Behind each 480 V fuse, 33 A must divide among three capacitor leads of 12, 12 and 9 A, with a fourth outlet for a signal lamp, all on standard 6.3 × 0.8 mm push-on connectors that latch. The part lies flat under the fuse's 19 mm wide tag on an M8 post, on an insulating seat with two M4 threads 14 mm either side of the post and 3.6 mm toward the outlets, their screw heads 8 mm across. The same part of the next phase sits 50.5 mm away in line with the row of outlets and must stay 9.5 mm clear; pulling off a connector takes up to 80 N, fuse in or out, and 6,000 parts are made a year.

Push-on blades are 0.8 mm thick by standard, so the whole terminal is stamped from 0.8 mm half-hard C260 brass, folded once and tinned. At 6,000 a year a compound die pays.

Four blades at 9.5 mm pitch fit a foot 39 mm wide, which leaves 50.5 − 39 = 11.5 mm to the next phase. They stand up from the folded edge, and each has a 1.8 mm hole for the connector's latch. There the blade's section is (6.3 − 1.8) × 0.8 = 3.6 mm², or 3.3 A/mm² at 12 A.

The two 4.5 mm screw holes sit behind the outer blades, 11 mm from them. The screws take the pull of a connector when the fuse nut is off, and also stop the terminal turning. Between their heads 20 mm stays free for the 19 mm tag. Bending of the foot under 80 N on an outer blade is to be tested.

CAD program (FreeCAD, mm):

```python
"""Load terminal. Three blades feed the capacitors, the fourth the lamp; they point up (+Z) from the foot, and the receptacles latch in their holes."""

import math

import FreeCAD as App
import Part
from FreeCAD import Vector

FIX_HOLE = 4.5
LUG_HOLE = 8.4
LUG_TAIL = 9
BLADE_W, BLADE_T, BLADE_L, BLADE_TIP, DETENT_D, DETENT_BACK = 6.3, 0.8, 8, 1, 1.8, 4.5  # IEC 61210
COMB_W, COMB_REACH, COMB_H, COMB_R, BLADE_PITCH, BLADES = 39, 15, 5, 1, 9.5, 4
COMB_FIX_X, COMB_FIX_Y = 14, 3.6  # a screw behind each outer blade takes the pull of a receptacle
COMB_FIXES = [(s * COMB_FIX_X, COMB_FIX_Y) for s in (1, -1)]
Y = Vector(0, 1, 0)
Z = Vector(0, 0, 1)


def flange(corner, out, up, height, span, t, r):
    """A square bend and its leg: the sheet runs along out to the outer corner, and turns toward up."""

    def at(a, b):
        return corner + out * a + up * b

    c = r + t
    k = math.sqrt(0.5)
    outline = Part.Wire([
        Part.Arc(at(-c, 0), at(-c + c * k, c - c * k), at(0, c)).toShape(),
        Part.makeLine(at(0, c), at(0, height)),
        Part.makeLine(at(0, height), at(-t, height)),
        Part.makeLine(at(-t, height), at(-t, c)),
        Part.Arc(at(-t, c), at(-c + r * k, c - r * k), at(-c, t)).toShape(),
        Part.makeLine(at(-c, t), at(-c, 0)),
    ])
    side = out.cross(up)
    return Part.Face(outline).translated(side * (-span / 2)).extrude(side * span)


BLADE_ROOTS = [Vector((i - (BLADES - 1) / 2) * BLADE_PITCH, COMB_REACH - BLADE_T / 2, COMB_H) for i in range(BLADES)]


def blade_form():
    w, y = BLADE_W / 2, -BLADE_T / 2
    outline = Part.makePolygon([
        Vector(-w, y, 0),
        Vector(w, y, 0),
        Vector(w, y, BLADE_L - BLADE_TIP),
        Vector(w - BLADE_TIP, y, BLADE_L),
        Vector(-w + BLADE_TIP, y, BLADE_L),
        Vector(-w, y, BLADE_L - BLADE_TIP),
        Vector(-w, y, 0),
    ])
    detent = Part.makeCylinder(DETENT_D / 2, 2 * BLADE_T, Vector(0, -BLADE_T, BLADE_L - DETENT_BACK), Y)
    return Part.Face(outline).extrude(Y * BLADE_T).cut(detent)


blade = blade_form()

foot = Part.makeBox(COMB_W, LUG_TAIL + COMB_REACH - 2 * BLADE_T, BLADE_T, Vector(-COMB_W / 2, -LUG_TAIL, 0))
tail_corners = [
    e for e in foot.Edges
    if abs(e.CenterOfMass.y + LUG_TAIL) < 1e-3 and abs(abs(e.CenterOfMass.x) - COMB_W / 2) < 1e-3
]
foot = foot.makeFillet(COMB_R, tail_corners)

part = foot.multiFuse(
    [flange(Vector(0, COMB_REACH, 0), Y, Z, COMB_H, COMB_W, BLADE_T, BLADE_T)]
    + [blade.translated(root) for root in BLADE_ROOTS]
)
holes = [Part.makeCylinder(LUG_HOLE / 2, 3 * BLADE_T, Vector(0, 0, -BLADE_T))]
holes += [Part.makeCylinder(FIX_HOLE / 2, 3 * BLADE_T, Vector(x, y, -BLADE_T)) for x, y in COMB_FIXES]

result = part.cut(holes).removeSplitter()
Part.show(result)
```
